Outlets of a 208 V rack strip come in groups: one C19 over two columns of three C13. This part forms the recesses for the plugs' shrouds and ties the group to a 1 mm steel cover. Datum: C19 middle, cover's front face; y up, mm.
- C14 shrouds 22.5 x 30.5, cut corners toward x 0, at x ±12.7, y −34.5, −68.5, −102.5; C20 shroud 35.5 x 27.5 at 0, 0. Recess floors 16.5 deep.
- Socket inserts 23 x 15.8 and 28 x 20, with 1.5 foot rims, enter from behind.
- Cover openings: 41.8 wide from y 15.4 down; full width from y −17.3 to −120.9.
- Channel 51.2 inside, edges 2 deep.
- Rear closure, with legs that bear on the cover's inner face and plugs for the latch openings: 2.9 tapping screws at x −3.25, y −19.2, −83.8, −117.8, meeting 22 deep.
- Bus wires 2.5 thick run along y at x ±9.5 and 3, 29.9 deep; the screws pass between them.
- Cord latches 6 wide spring out 1.5 at shroud ends (C13 x ±14.7; C19 y 0), 5 behind the outlet face.
- Push 150 N, latched pull 100 N; V-0; 120,000 a year.

Seven recesses, live parts behind them and 120,000 pieces a year point to one injection moulding. PBT-GF30 V0 gives the flame class and stiffness.

Everything draws straight, with 0.5° of draft on all but the flange's edges and the boss openings, which are 2.5 mm high at most. The C13 recesses are 31 x 23 mm and the C19's is 36 x 28 mm at the mouth. That leaves 0.25 mm a side for the largest shroud, and about 0.1 mm at the floor. A 0.5 mm chamfer leads the plug in. The outer walls are 1.2 mm, and the cups share their inner walls, which brings the block to 50.8 mm, inside the channel.

A flange 1.5 mm thick, and 2.5 mm round the C19, laps over the cover and takes the push. Boss openings in the 1.2 mm floor have 0.1 mm of play a side, and their edges stop the inserts' foot rims.

Latch openings, 7 mm wide, rise from behind to 2 mm below the cover's face. The material left above is the ledge that the latches catch. Three 5.8 mm posts with 2.3 mm pilots take the screws, which clamp the cover between flange and closure and so carry the latched pull.

The part in FreeCAD (millimetres):

```python
"""Outlet body, drawn face up: x across the strip, y up it, z out of the cover's front face."""

import math

import FreeCAD as App
import Part
from FreeCAD import Vector

WIDTH = 56
T = 1
CHANNEL_T = 1.2
CHANNEL_EDGE = 2
PLAY = 0.2  # between nested sheets, for the powder coat
CHANNEL_W = WIDTH - 2 * (T + PLAY)
SIDES = (-1, 1)
CAP_W = CHANNEL_W - 2 * (CHANNEL_T + PLAY)
COLUMN_X, ROW_PITCH = 12.7, 34
ROWS = [-34.5 - i * ROW_PITCH for i in range(3)]
C13_BOSS, C13_GROOVE = (15.8, 23, 4.5), (23, 31, 6.5)  # IEC 60320 sheet F, for shrouds to 22.5 x 30.5: width, length, key chamfer
C13_OFFSET = 4
C13_DEEP = 18
C19_BOSS, C19_GROOVE = (28, 20), (36, 28)  # IEC 60320 sheet J, for shrouds to 35.5 x 27.5
C19_PITCH = 13
LIVE_X = COLUMN_X + C13_OFFSET / 2
C19_FLANGE, C19_PROUD, C13_PROUD, LEAD_IN = (45, 36), 2.5, 1.5, 0.5
GANG_W, GANG_TOP, GANG_END = 53, ROWS[0] + ROW_PITCH / 2, -122.5
CUPS_ENDS, CUPS_CORE, SIDE_CORE = (ROWS[2] - ROW_PITCH / 2, GANG_TOP), 7.5, 3
WALL = 1.2
DRAFT = 0.5
FLOOR = C13_PROUD - C13_DEEP
BODY_BACK = FLOOR - WALL
BOSS_R = 2
LATCH_W, LATCH_T, LATCH_Z = 7, 1.9, -2  # openings for the latches of locking cords, at both ends of every groove
C19_LATCH_END = C19_GROOVE[0] / 2 + 1.5
LATCHES = [(s * LIVE_X, y + ROW_PITCH / 2, LATCH_W, 2 * LATCH_T) for s in SIDES for y in ROWS]
LATCHES += [(s * LIVE_X, CUPS_ENDS[0] + LATCH_T / 2, LATCH_W, LATCH_T) for s in SIDES]
LATCHES += [(s * (C19_LATCH_END - LATCH_T / 2), 0, LATCH_T, LATCH_W) for s in SIDES]
BUS_EARTH = 3
BUS_LIVE = BUS_EARTH + C19_PITCH / 2
POST_X, POST_D, POST_END, PILOT = (BUS_EARTH - BUS_LIVE) / 2, 5.8, -22, 2.3  # screw posts, between two bus wires
POST_Y = ROW_PITCH / 2 + WALL - POST_D / 2  # the last post ends with the wall, inside the cover's window
POSTS = [(POST_X, y + s * POST_Y) for y, s in zip(ROWS, (1, -1, -1))]


def keyed(width, length, key=0, r=0, grow=0):
    """The outline of an outlet's face, grown all round; a C13 has its chamfers toward -x."""
    x, y = width / 2 + grow, length / 2 + grow
    if key:
        key += (2 - math.sqrt(2)) * grow
        points = [(x, -y), (x, y), (key - x, y), (-x, y - key), (-x, key - y), (key - x, -y)]
    else:
        points = [(x, -y), (x, y), (-x, y), (-x, -y)]
    corners = [Vector(px, py, 0) for px, py in points]
    if not r:
        return Part.makePolygon(corners + corners[:1])

    radius = r + grow
    arcs = []
    for i, corner in enumerate(corners):
        before = (corners[i - 1] - corner).normalize()
        after = (corners[(i + 1) % len(corners)] - corner).normalize()
        half = before.getAngle(after) / 2
        inward = (before + after).normalize()
        middle = corner + inward * (radius / math.sin(half) - radius)
        reach = radius / math.tan(half)
        arcs.append((corner + before * reach, middle, corner + after * reach))
    edges = []
    for i, arc in enumerate(arcs):
        edges.append(Part.Arc(*arc).toShape())
        edges.append(Part.LineSegment(arc[2], arcs[(i + 1) % len(arcs)][0]).toShape())
    return Part.Wire(edges)


def drafted(z, height, width, length, key=0, r=0, grow=0, taper=DRAFT):
    """A solid on an outline at a height, narrowing away from it by the taper."""
    far = grow - abs(height) * math.tan(math.radians(taper))
    near_wire = keyed(width, length, key, r, grow).translated(Vector(0, 0, z))
    far_wire = keyed(width, length, key, r, far).translated(Vector(0, 0, z + height))
    return Part.makeLoft([near_wire, far_wire], True, True)


def span(width, ends, height):
    """A drafted block on the centre line between two places along y."""
    block = drafted(0, height, width, abs(ends[1] - ends[0]))
    return block.translated(Vector(0, sum(ends) / 2, 0))


def diamond(x, y, radius):
    """A drafted square core, standing on its corner, from the back of the body up."""
    side = math.sqrt(2) * radius
    core = drafted(BODY_BACK, -BODY_BACK, side, side)
    return core.rotated(Vector(0, 0, 0), Vector(0, 0, 1), 45).translated(Vector(x, y, 0))


def at_c13_places(solid):
    return [
        solid.rotated(Vector(0, 0, 0), Vector(0, 0, 1), 0 if s > 0 else 180).translated(
            Vector(s * COLUMN_X, y, 0)
        )
        for s in SIDES
        for y in ROWS
    ]


def cut_grooves(body):
    """Cut the room for the plugs' shrouds, chamfered at the mouth."""
    for size, r, face in ((C13_GROOVE, 3.5, C13_PROUD), (C19_GROOVE, 3, C19_PROUD)):
        mouth = face - LEAD_IN
        groove = drafted(mouth, FLOOR - mouth, *size, r=r)
        lead_in = drafted(mouth, LEAD_IN, *size, r=r, taper=-45)
        for tool in (groove, lead_in):
            body = body.cut(at_c13_places(tool) if size == C13_GROOVE else [tool])
    return body


def latches(z, height, grow=0):
    return [
        drafted(z, height, w, h, grow=grow).translated(Vector(x, y, 0))
        for x, y, w, h in LATCHES
    ]


# The six cups share their walls. A skirt closes the gap to the channel's edges.
side_core_back = SIDE_CORE - math.sqrt(2) * BODY_BACK * math.tan(math.radians(DRAFT))
side_cores = [
    diamond(s * CAP_W / 2, ROWS[1] + t * ROW_PITCH / 2, side_core_back)
    for s in SIDES
    for t in SIDES
]
cores = [diamond(0, ROWS[1] + (i - 1.5) * ROW_PITCH, CUPS_CORE) for i in range(4)]
body = span(CAP_W, CUPS_ENDS, BODY_BACK).cut(side_cores)
body = body.fuse(span(GANG_W, CUPS_ENDS, PLAY - CHANNEL_EDGE)).cut(cores)
c19_cup = drafted(0, BODY_BACK, *C19_GROOVE, r=3, grow=WALL)
body = body.fuse(c19_cup)
body = body.fuse(latches(0, BODY_BACK, WALL))

# Flanges and grooves
body = body.fuse(
    Part.makeBox(GANG_W, GANG_TOP - GANG_END, C13_PROUD, Vector(-GANG_W / 2, GANG_END, 0))
)
body = body.fuse(Part.Face(keyed(*C19_FLANGE, r=1.5)).extrude(Vector(0, 0, C19_PROUD)))
body = body.removeSplitter()
body = cut_grooves(body)

# Openings for the bosses and for cord latches
c13_boss, c19_boss = [
    Part.Face(keyed(*size, r=BOSS_R, grow=PLAY / 2))
    .extrude(Vector(0, 0, WALL))
    .translated(Vector(0, 0, BODY_BACK))
    for size in (C13_BOSS, C19_BOSS)
]
body = body.cut(at_c13_places(c13_boss) + [c19_boss])
body = body.cut(latches(BODY_BACK, LATCH_Z - BODY_BACK))

# Screw posts
narrowing = -POST_END * math.tan(math.radians(DRAFT))
posts = [
    Part.makeCone(POST_D / 2 - narrowing, POST_D / 2, -POST_END, Vector(x, y, POST_END))
    for x, y in POSTS
]
pilots = [
    Part.makeCone(PILOT / 2, PILOT / 2 - narrowing, -POST_END, Vector(x, y, POST_END))
    for x, y in POSTS
]
body = body.fuse(posts).cut(pilots)

result = body.removeSplitter()
Part.show(result)
```
